On a welding robot, a 34 mm conduit with the welding cable loops from the fixed base to the turning turret. This bracket holds its turret end out over the loop.

Origin: centre of a cast pad on the turret, x outward, z up.
- The pad is about 30 mm along x and 40 mm across, with two M6 threads at y = ±9.
- Two bought P-clips hang the conduit from M6 screws at x = 70 and x = 215. Their seats face down, 72 mm above the pad.
- The conduit may tug with 150 N at the outer clip, in a snag or a fast turn.
- The clips are fitted on the bench, and nothing may work loose in constant swinging.
- Volume: 400 a year.

The seats lie 72 mm above the pad and up to 215 mm out, which a strip bent to a Z reaches in one piece. It is laser-cut from 6 mm S355, 36 mm wide, and bent twice on the brake with a 10 mm inner radius.

An upward tug at the outer clip loads it most, at the two screw holes, which leave 22.8 mm of the width: 150 × 215 / (22.8 × 6² / 6) = 236 MPa. S355 takes that with a factor of 1.5.

The riser stands 28 mm from the pad's centre, so the first bend starts 10 mm beyond the screw heads. The upper leg runs 14 mm past the last clip. Its two holes are tapped M6 in the full 6 mm, so the clips need no nuts and can be fitted before the bracket goes on the robot. The foot has plain 6.6 mm holes. All four screws, two in the clips and two in the foot, go in with thread lock, so that the swinging doesn't turn them out.

The part in CadQuery (millimetres):

```python
"""Conduit bracket."""

import cadquery as cq

CLEAR = {3: 3.4, 4: 4.5, 5: 5.5, 6: 6.6, 8: 9, 10: 11, 16: 18}  # holes for screws
BRACKET_W = 36
BRACKET_T = 6
BRACKET_H = 78
BRACKET_L = 215
BRACKET_BEND = 10

BRACKET_SCREWS = [(0, -9), (0, 9)]
SADDLE_SCREWS = [(BRACKET_L, 0), (70, 0)]

# The two faces of the upright, and the far end of the arm
BACK = 28 - BRACKET_T / 2
FRONT = 28 + BRACKET_T / 2
END = BRACKET_L + 14


def corners(*spots):
    """The edges across the strip at two corners (x, z)."""
    a, b = [cq.selectors.NearestToPointSelector((x, 0, z)) for x, z in spots]
    return a + b


bracket = (
    cq.Workplane("XZ")
    .polyline([
        (-12, 0),
        (FRONT, 0),
        (FRONT, BRACKET_H - BRACKET_T),
        (END, BRACKET_H - BRACKET_T),
        (END, BRACKET_H),
        (BACK, BRACKET_H),
        (BACK, BRACKET_T),
        (-12, BRACKET_T),
    ])
    .close()
    .extrude(BRACKET_W / 2, both=True)
)

# Bends: inner radius, then outer radius
bracket = (
    bracket.edges("|Y")
    .edges(corners((BACK, BRACKET_T), (FRONT, BRACKET_H - BRACKET_T)))
    .fillet(BRACKET_BEND)
)
bracket = (
    bracket.edges("|Y")
    .edges(corners((FRONT, 0), (BACK, BRACKET_H)))
    .fillet(BRACKET_BEND + BRACKET_T)
)

# Screw holes in the foot and in the arm
bracket = (
    bracket.faces(">Z").workplane(origin=(0, 0, 0))
    .pushPoints(BRACKET_SCREWS)
    .hole(CLEAR[6])
)
bracket = (
    bracket.faces(">Z").workplane(origin=(0, 0, 0))
    .pushPoints(SADDLE_SCREWS)
    .hole(6)
)

result = bracket
```
